- A tipping seat's arm comes down on a rubber buffer. This part carries the buffer above the frame's beam.
- The beam is level box tube, 70 wide and 40 high, with 8 mm corners. Steel may be welded to it.
- The buffer is 50 mm in diameter and has an M10 stud, 28 mm long, with a lock nut that needs a spanner.
- Its seat lies 84 mm above the beam's top, on the centreline, and slopes up 7 degrees toward the front like the arm.
- Load: 2,600 N, square to the seat, from a user who sits at rest and hauls on a handlebar in front. Some users drop back onto it.
- 2,000 a year; indoors, wiped with disinfectant.

The beam's top is wanted 84 mm below the buffer, with room for a nut and a spanner between them. A flat bar bent to a U and set astride the beam gives both: it is open at front and back, and its legs weld to the beam's flat sides.

The bar is 50 mm wide like the buffer, and 4 mm thick in S235. With 2,600 N spread over the buffer's disc, the 74 mm span bends with about 22 N m, after the welded legs take 12. Beside the 11 mm stud hole that is 211 MPa, under the yield of 235. A 3 mm bar would reach 375 MPa. A drop back onto it has to be tried.

Inside, the U is 70.3 mm wide, so it drops over the beam with little gap to weld. The legs reach 104 mm down, to about the middle of the beam's side, past its rounded corners. It is deburred, welded and powder coated with the frame.

The part in CadQuery (millimetres):

```python
"""Buffer stand.

The origin is the middle of the buffer's seat, 84 mm above the beam's top, and z is square to the seat.
The stand is drawn upright; it is welded to the beam tilted 7 degrees, with its front (+Y) up.
"""

import cadquery as cq

M10_HOLE = 11
TUBE_W = 70
STAND_L = 50
STAND_H = 104
STAND_T = 4
STAND_W = TUBE_W + 0.3


def block(width, height, radius):
    """A block standing at the foot of the stand, with its top long edges rounded."""
    return (
        cq.Workplane("XY", origin=(0, 0, -STAND_H))
        .box(width, STAND_L, height, centered=(True, True, False))
        .edges("|Y and >Z")
        .fillet(radius)
    )


outer = block(STAND_W + 2 * STAND_T, STAND_H, 2.5 * STAND_T)
inner = block(STAND_W, STAND_H - STAND_T, 1.5 * STAND_T)

result = (
    outer.cut(inner)
    .faces(">Z")
    .workplane(origin=(0, 0, 0))
    .hole(M10_HOLE)
)
```
